The lever of a potato press turns on this pin in its sliding carriage, through 72 degrees at every cut. The carriage has two iron ears with 8 mm bores, 14.3 mm apart inside and 38 mm over their outer faces, each with a flat 16 mm across for a head or a nut. The lever's hub between them is 14 mm wide, also bored 8 mm. With dull blades the pin carries about 1,000 N across its axis. It is greased, sees splashes, and must never clamp the ears together or come out in use; 1,500 a year.

A bolt tightened across the ears would pinch the lever, so the pin has a shoulder for the nut to tighten on. The shank is 38.2 mm long against 38 mm of iron, which leaves 0.2 mm of free play however hard the nut is done up.

The shank is 7.94 mm, a free greased fit in the 8 mm bores. Beyond it a 10 mm M6 end, with a relief at the shoulder, takes a washer and a lock nut. The head is 15 mm across, to fit the 16 mm flat, and slotted so that it can be held while the nut turns.

Taking 1,000 N across the hub and the ears' mid-planes as supports, bending is about 4.8 N·m, or 97 MPa. Heat-treated 42CrMo4 leaves a wide margin for jerks at the handle. The pin is turned from bar and zinc plated.

CAD program (CadQuery, mm):

```python
"""Main pin."""

import cadquery as cq

EAR_FACE = 19
PIVOT_D = 8
PIVOT_PLAY = 0.06
MAIN_PIN = (15, 4.5, 2 * EAR_FACE + 0.2, 10)  # the nut tightens on the shoulder, not on the ears
RELIEF_D, RELIEF_W, DRIVER_SLOT = 4.5, 1.6, 1.5


def slotted_head(across, high):
    return (
        cq.Workplane("XY")
        .circle(across / 2)
        .extrude(high)
        .faces(">Z")
        .edges()
        .fillet(high - 1)
        .faces(">Z")
        .workplane(origin=(0, 0, high))
        .rect(across, DRIVER_SLOT)
        .cutBlind(-DRIVER_SLOT)
    )


def thread_end(length, d=6, relief=(RELIEF_D, RELIEF_W), lead=0.7):
    """A threaded end that rises from a shoulder on z = 0."""
    neck, width = relief
    thread = (
        cq.Workplane("XY", origin=(0, 0, width))
        .circle(d / 2)
        .extrude(length - width)
        .faces(">Z")
        .edges()
        .chamfer(lead)
    )
    return thread.union(cq.Workplane("XY").circle(neck / 2).extrude(width))


def pivot_pin(across, high, shank, end):
    body = cq.Workplane("XY").circle((PIVOT_D - PIVOT_PLAY) / 2).extrude(-shank)
    tip = thread_end(end).rotate((0, 0, 0), (1, 0, 0), 180).translate((0, 0, -shank))
    return slotted_head(across, high).union(body).union(tip)


result = pivot_pin(*MAIN_PIN)
```
